A hydraulic rotary union stands in the centre of a slewing machine. Its spindle must turn with the deck, and an angle sensor inside it reports the slew angle. This part ties spindle to deck.

- Datum: slew axis and the deck's top face.
- The spindle is a 76 mm square with 6 mm corner radii. It rises through a 114 mm round hole in the deck.
- Two M10 threads in the 20 mm deck, 35 mm to each side and 110 mm behind the axis.
- Allow 200 N m of friction torque, and less than 1° of backlash.
- Spindle and deck are not exactly concentric; the spindle must not be forced sideways.
- Water and grit must be kept from falling through the deck hole onto gear teeth.
- It goes on over the spindle's top. 60 a year.

A closed plate drives the spindle and covers the hole, all but a gap of 0.25 mm round the spindle, which is sealed. It reaches 70 mm from the axis on three sides, 13 mm past the edge of the 114 mm hole, and 135 mm on the side with the bolts.

The window is 76.5 mm square. Its 0.25 mm a side limits backlash to about 0.45° each way, or 0.9° in all, and lets the spindle stand that much off centre. A longer window would give it no more freedom: the union's axis stands still while the window turns with the deck, so any offset comes round to every side. The union therefore has to be centred before its bolts are tightened, and so has the plate, whose 11 mm holes let it shift by 0.5 mm each way. Feeler gauges in the gap, at each quarter turn of the deck, show when both are right. The window's 5 mm corners clear the spindle's 6 mm ones.

A window 80 mm long would also leave a 2 mm slit before and behind the spindle, for water and grit to fall through. Even 0.25 mm lets water and fine grit pass, so a step round the window's top, 5 mm wide and 3 mm deep, is filled with polyurethane sealant. Spindle and plate turn together, and the bead has only their play to take: at most 0.5 mm, from one side of the window to the other. On 5 mm that is 10%, where an elastic joint sealant bears 25%. Tape on the step's floor keeps the sealant out of the gap below, and lets it stretch over its full width. Water that lies on the deck could also creep under the plate, so a second bead runs round the plate's edge. Both are laid on clean, dry faces once the plate is centred and bolted down and before the hoses are fitted, and cure before the deck is slewed again. A knife frees the plate, and new beads are laid when it goes back.

The spindle's corners put a couple on the plate, and the two bolts take it 70 mm apart: 200 N m makes 2.9 kN on each M10 bolt, which is little. Under the step, 7 mm of the 10 mm plate is left for the square to push on. Its flats are 64 mm long, so two opposite corners press with 3.1 kN each, and bed into the S235 by only about 0.01 mm.

Both loads hold for a centred spindle. Off centre, one corner touches first, and alone it would press with 200 N m / 32 mm = 6.3 kN. Up to 142 mm from the line of the bolts, that puts 13 kN on each. Plate and bolts bear it, but it also pushes the spindle sideways with 6.3 kN, which the union should be spared. The plate can't prevent that; only close centring does.

It is laser-cut, with two 11 mm holes. A laser holds only about ±0.2 mm in 10 mm plate, and a window 76.7 mm wide would give 1.25° of backlash. So the laser leaves 0.5 mm on each of the window's four sides, and they are milled to 76.4 to 76.5 mm apart, with the step in the same setting. The plate is zinc plated rather than painted, because paint would eat into the narrow clearance.

The part in FreeCAD (millimetres):

```python
"""Torque arm."""

import FreeCAD as App
import Part
from FreeCAD import Vector


def pair(wide, centre=(0, 0)):
    return [(centre[0] + i * wide / 2, centre[1]) for i in (-1, 1)]


CLEAR = {3: 3.4, 4: 4.5, 5: 5.5, 6: 6.6, 8: 9, 10: 11, 12: 13.5, 16: 17.5}
UNION_SQUARE, TORQUE_ARM_T, TORQUE_ARM_BOLTS = 76, 10, pair(70, (0, 110))
TORQUE_ARM_HALF = 70  # from the axis to the edge on three sides, past the rim of the deck's hole
WINDOW = UNION_SQUARE + 0.5
SEAL_WIDE, SEAL_DEEP = 5, 3  # a step round the window's top, filled with elastic sealant against the spindle


def block(x, y, z, radius):
    """A box between the limits x, y and z, its upright edges rounded."""
    box = Part.makeBox(x[1] - x[0], y[1] - y[0], z[1] - z[0], Vector(x[0], y[0], z[0]))
    upright = [e for e in box.Edges if abs(e.Vertexes[0].Z - e.Vertexes[1].Z) > 0.001]
    return box.makeFillet(radius, upright)


def drill(diameter, points):
    return [Part.makeCylinder(diameter / 2, TORQUE_ARM_T + 2, Vector(x, y, -1)) for x, y in points]


part = block((-TORQUE_ARM_HALF, TORQUE_ARM_HALF), (-TORQUE_ARM_HALF, 135), (0, TORQUE_ARM_T), 10)

half = WINDOW / 2
part = part.cut(block((-half, half), (-half, half), (-1, TORQUE_ARM_T + 1), 5))

half = WINDOW / 2 + SEAL_WIDE
part = part.cut(block((-half, half), (-half, half), (TORQUE_ARM_T - SEAL_DEEP, TORQUE_ARM_T + 1), 5 + SEAL_WIDE))

for hole in drill(CLEAR[10], TORQUE_ARM_BOLTS):
    part = part.cut(hole)

result = part.removeSplitter()
Part.show(result)
```
